- Section of an octagonal blower barrel that holds a slide-out filter drawer.
- Datum: centre of its underside; y to the rear, z up.
- Barrel: 70 mm across flats with 2 mm rounded corners. A cap lies flat on top and a fan mount underneath.
- Four M4 screws clamp the whole barrel through this section, at 28.5 mm radius, at 45°, 135°, 225° and 315° from x.
- Drawer: 33 mm wide, 4.75 mm high, its front edge at y −23; it leaves toward +y. Each side has a sprung bump of 2 mm radius centred at (±15.2, 25.5), standing 0.7 mm out.
- The drawer must click home, and still come out if its handle breaks.
- Cool intake air with lint. 300 a year.

The drawer takes nearly half of the section away, and what is left is a U: open to the rear, with a 33.5 mm wide slot that runs the full height and ends at y −23.25. That is 0.25 mm of play all round. Five millimetres of height gives the same above the drawer, while cap and fan mount serve as its roof and floor.

Each arm of the U keeps two 4.5 mm screw holes, with 1.15 mm of wall left beside the slot. The screws clamp the arms flat, so the bridge at the front carries little.

Hollows of 2.1 mm radius in the slot's sides receive the bumps. A notch in the front, 10 mm wide and 3 mm deep, lets a blade push the drawer out from behind if its handle has gone.

PA12 suits cool air and the drawer's sliding. Powder printing makes slot, hollows and notch in one go without a mould. The outer edges have a 0.5 mm chamfer, which hides small steps at the seams.

The model, in CadQuery:

```python
"""Filter ring. Open to the back for the filter's drawer, with a hollow for each of its catches; the notch in front lets a blade push the drawer out.

The underside's centre is drawn at (0, 0, -13), not at the origin; x, y and the way up are the brief's."""

import math
import cadquery as cq

BARREL_W = 70
BARREL_EDGE = 2
SEAM = 0.5
CAP_TOP = 7
CAP_H = 15
RING_H = 5
CAP_Z = CAP_TOP - CAP_H
FILTER_Z = CAP_Z - RING_H
NOTCH_W, NOTCH_H = 10, 3
TIE_SCREW_R = 28.5
DRAWER_W = 33
DRAWER_FRONT = -23
DRAWER_PLAY = 0.25
DETENT_Y = 25.5
DETENT_R = 2
DETENT_OUT = 0.7
CLEAR = {2.5: 2.9, 3: 3.4, 4: 4.5, 5: 5.5, 6: 6.6, 8: 9}


def polar(r, degrees):
    return r * math.cos(math.radians(degrees)), r * math.sin(math.radians(degrees))


PORTS = [polar(TIE_SCREW_R, 45 + 90 * k) for k in range(4)]


def barrel_ring(z):
    """The ring before its slot is cut, its underside at z, with chamfered outer edges and the four M4 screws' holes."""
    corners = [polar(BARREL_W / 2 / math.cos(math.pi / 8), 22.5 + 45 * k) for k in range(8)]
    return (
        cq.Workplane("XY", origin=(0, 0, z))
        .polyline(corners)
        .close()
        .extrude(RING_H)
        .edges("|Z")
        .fillet(BARREL_EDGE)
        .faces("|Z")
        .edges()
        .chamfer(SEAM)
        .faces(">Z")
        .workplane(origin=(0, 0, 0))
        .pushPoints(PORTS)
        .hole(CLEAR[4])
    )


DETENTS = [(s * (DRAWER_W / 2 + DETENT_OUT - DETENT_R), DETENT_Y) for s in (-1, 1)]

ring = barrel_ring(FILTER_Z)
drawer = cq.Workplane("XY", origin=(0, DRAWER_FRONT - DRAWER_PLAY, FILTER_Z)).box(
    DRAWER_W + 2 * DRAWER_PLAY, BARREL_W, RING_H, centered=(True, False, False)
)
detents = cq.Workplane("XY", origin=(0, 0, FILTER_Z)).pushPoints(DETENTS).circle(DETENT_R + 0.1).extrude(RING_H)
notch = cq.Workplane("XY", origin=(0, -BARREL_W / 2, CAP_Z - NOTCH_H)).box(
    NOTCH_W, BARREL_W / 2, NOTCH_H, centered=(True, False, False)
)

result = ring.cut(drawer).cut(detents).cut(notch)
```
